An armature must hang from its plastic carrier without rattling, and this part (100,000 a year) is the only link between them, loaded with 34 N at every closing. From the middle of the 18 mm thick armature, a slot 6.4 mm wide and 1.3 mm high runs right through it; the carrier's cheeks stand from 9.2 to 11.2 mm on both sides, with openings of the same width, 1.6 mm high, whose sills are level with the slot's floor. It has to go in by hand from one side and hold itself there, and come out again for repair.

A stiff pin would need close tolerances to stop the rattle, while a bowed strip takes them up. The retainer is stamped from 0.5 mm stainless spring strip, 6 mm wide, and bent.

Its flat middle, 11 mm long, bears on the slot's ceiling. From there both wings slope down at 10° and rest on the outer edges of the sills. At 8° the height from sill to ceiling would be 1.3 mm, exactly that of the slot. The strip would then sit there without preload and take up no tolerances: with a slot only 0.1 mm higher, the armature would rattle. At 10° the free strip is 1.5 mm high, 0.2 mm more than the slot, and presses the armature up against the carrier with about 20 N. In a slot 0.1 mm higher, about 10 N are left. The closing load exceeds the preload, so it sets the greatest force in service.

With 17 N on each sill, 5.7 mm from the bend, the moment is 97 Nmm. On a section modulus of 6 x 0.5² / 6 = 0.25 mm³ that gives about 390 MPa, which spring-hard strip stands.

Beyond the cheeks, at 11.75 mm, the ends turn down at 38° and hook behind them. They also lead the strip in when it is pushed through.

The part in CadQuery (millimetres):

```python
"""Retainer spring."""

from math import cos, radians, sin, tan
import cadquery as cq

RETAINER_T = 0.5
RETAINER_R = 2
RETAINER_W = 6
RETAINER_Y, RETAINER_ANGLES = (5.5, 11.75, 12.7), (10, 38)  # its bow, its hooks and its ends; wings at 10 degrees stand 0.2 mm higher than the slot, for preload


def both_x(half):
    return [*half, *((-c[0], *c[1:]) for c in reversed(half))]


def retainer_drop(y):
    return (y - RETAINER_Y[0]) * tan(radians(RETAINER_ANGLES[0]))


def retainer_side(line, d):
    """The middle line moved out by d, with its corners mitred."""
    slope, steep = RETAINER_ANGLES
    side = []
    for (y, z), (a, b) in zip(line, [(steep, steep), (slope, steep), (0, slope)]):
        lean, reach = radians((a + b) / 2), d / cos(radians((b - a) / 2))
        side.append((y + reach * sin(lean), z + reach * cos(lean)))
    return both_x(side)


bow, hook, end = RETAINER_Y
line = [(end, -retainer_drop(hook) - (end - hook) * tan(radians(RETAINER_ANGLES[1]))), (hook, -retainer_drop(hook)), (bow, 0)]
top = retainer_side(line, RETAINER_T / 2)
bottom = retainer_side(line, -RETAINER_T / 2)

retainer = cq.Workplane("YZ").polyline([*top, *reversed(bottom)]).close().extrude(RETAINER_W / 2, both=True)


def at_bend(e):
    return abs(e.Center().y) < (hook + end) / 2


def is_inside(e):
    return e.Center().z < -retainer_drop(abs(e.Center().y))


# the inside of the bends, then the outside
retainer = retainer.edges("|X").filter(lambda e: at_bend(e) and is_inside(e)).fillet(RETAINER_R)
retainer = (
    retainer.edges("|X")
    .filter(lambda e: at_bend(e) and not is_inside(e))
    .fillet(RETAINER_R + RETAINER_T)
)

result = retainer
```
